At the top of a wafer grinder's spindle, which turns at up to 4,000 rpm, this cover keeps dirt out of a roller bearing, holds its outer ring down and carries the speed sensor. Measured from the top face of the bearing's carrier, the 90 mm ring lies 6 mm down in its bore, a 70 mm lock nut turns up to 8 mm above the face and the shaft's end up to 10 mm; four M5 threads lie on a 103 mm circle, and a cable gland beside it leaves 59 mm of radius. The sensor, threaded M8 × 1 over 30 mm, looks down at 15 mm radius on two holes in the shaft's end and must be set 0.8 mm above it; loads are slight, and the yearly need is 40.

The sensor's gap shapes the top. It screws through a roof 8 mm thick, which gives eight turns, and each turn moves it 1 mm. The 0.8 mm is thus set from outside and held with a thin nut.

The roof's underside lies 13 mm over the carrier, 3 mm above the shaft's end. The room below is 81 mm across and leaves 5.5 mm round the lock nut. Apart from the sensor's hole the roof is closed, so no dirt falls into the bearing.

A spigot 6 mm long reaches down to the outer ring. With about 0.1 mm of play in the bore it also centres the lid.

The flange is 116 mm across and 8 mm thick, and stays 1 mm inside the gland's limit. Above it the body narrows to 90 mm, which leaves about 2 mm beside the heads of the four M5 screws.

All of it but the holes is round, so it is turned from C45 bar, and nickel-plated except on the fits.

The model, in FreeCAD:

```python
"""Bearing lid."""

import math
import FreeCAD as App
import Part
from FreeCAD import Vector

WHEEL_Z = 1025
WHEEL_H = 26
FLANGE_H = 24
CAP_H = 36
NOSE_H = 100
SEGMENT_H = 5
FLANGE_Z = WHEEL_Z + SEGMENT_H + WHEEL_H
SHAFT_Z = FLANGE_Z + FLANGE_H
NOSE_Z = SHAFT_Z + 2 + CAP_H
HEAD_Z = NOSE_Z + NOSE_H
HEAD_H = 300
HUB_SPIGOT = 60
LID_CIRCLE = 103
REAR_BEARING = (50, 90, 20, 10, 16)
SEAT_FIT = 0.015
ROTOR_FIT = 0.06
PAIR_SEAT = 0.004
ROTOR_STEP = 0.5
SPIGOT_FIT = 0.02
WHEEL_SHAFT = [(HUB_SPIGOT - SPIGOT_FIT, 8, 2), (125, 38, 0), (106, 6, 2), (90 + PAIR_SEAT, 85, 2), (90, 19, 4), (84, 57, 2),
               (70 + ROTOR_FIT, 80, 2), (70 - ROTOR_STEP + ROTOR_FIT, 82, 2), (60, 75, 2), (50 + SEAT_FIT, 20.5, 2), (50, 15.5, 3)]  # with the width of each undercut
PULSE_R = 15
REAR_Z = SHAFT_Z + sum(step[1] for step in WHEEL_SHAFT[1:9])
TOP_CAP_H = 30
LID_D = 116
LID_T = 8
LID_DOME = 13
CLEAR = {3: 3.4, 4: 4.5, 5: 5.5, 6: 6.6, 8: 9, 10: 11, 12: 13.5, 16: 17.5}  # ISO 273
M8_FINE = (8, 1)
PZ = Vector(0, 0, 1)
NZ = Vector(0, 0, -1)


def polar(radius, angle, z=0):
    return Vector(radius * math.cos(math.radians(angle)), radius * math.sin(math.radians(angle)), z)


def bolt_circle(diameter, count, z=0, start=0):
    return [polar(diameter / 2, start + 360 * k / count, z) for k in range(count)]


def drilled(shape, points, way, diameter, depth):
    """Holes into the face that looks toward way."""
    return shape.cut([Part.makeCylinder(diameter / 2, depth, point, -way) for point in points])


def profile(points):
    corners = [Vector(x, 0, z) for x, z in points]
    return Part.Face(Part.makePolygon(corners + corners[:1]))


def stepped(steps, start=0, lead=0):
    """Half section of a stepped round; lead chamfers both ends, and flares them if it is negative."""
    points, z = [], start
    for diameter, length in steps:
        points += [(diameter / 2, z), (diameter / 2, z + length)]
        z += length
    if lead:
        low, high = points[0][0], points[-1][0]
        points = [(low - lead, start), (low, start + abs(lead)), *points[1:-1], (high, z - abs(lead)), (high - lead, z)]
    return profile([(0, start), *points, (0, z)])


spigot = HEAD_Z + HEAD_H + TOP_CAP_H - REAR_Z - REAR_BEARING[2]
section = stepped([(REAR_BEARING[1] - 0.1, spigot), (LID_D, LID_T), (REAR_BEARING[1], LID_DOME)], -spigot, lead=0.5)
lid = section.revolve(Vector(0, 0, 0), PZ, 360)
lid = drilled(lid, [Vector(0, 0, -spigot)], NZ, REAR_BEARING[1] - 9, spigot + LID_DOME)
lid = drilled(lid, [Vector(0, PULSE_R, LID_T + LID_DOME)], PZ, M8_FINE[0], LID_T)
lid = drilled(lid, bolt_circle(LID_CIRCLE, 4, start=45), NZ, CLEAR[5], LID_T)

result = lid
Part.show(result)
```
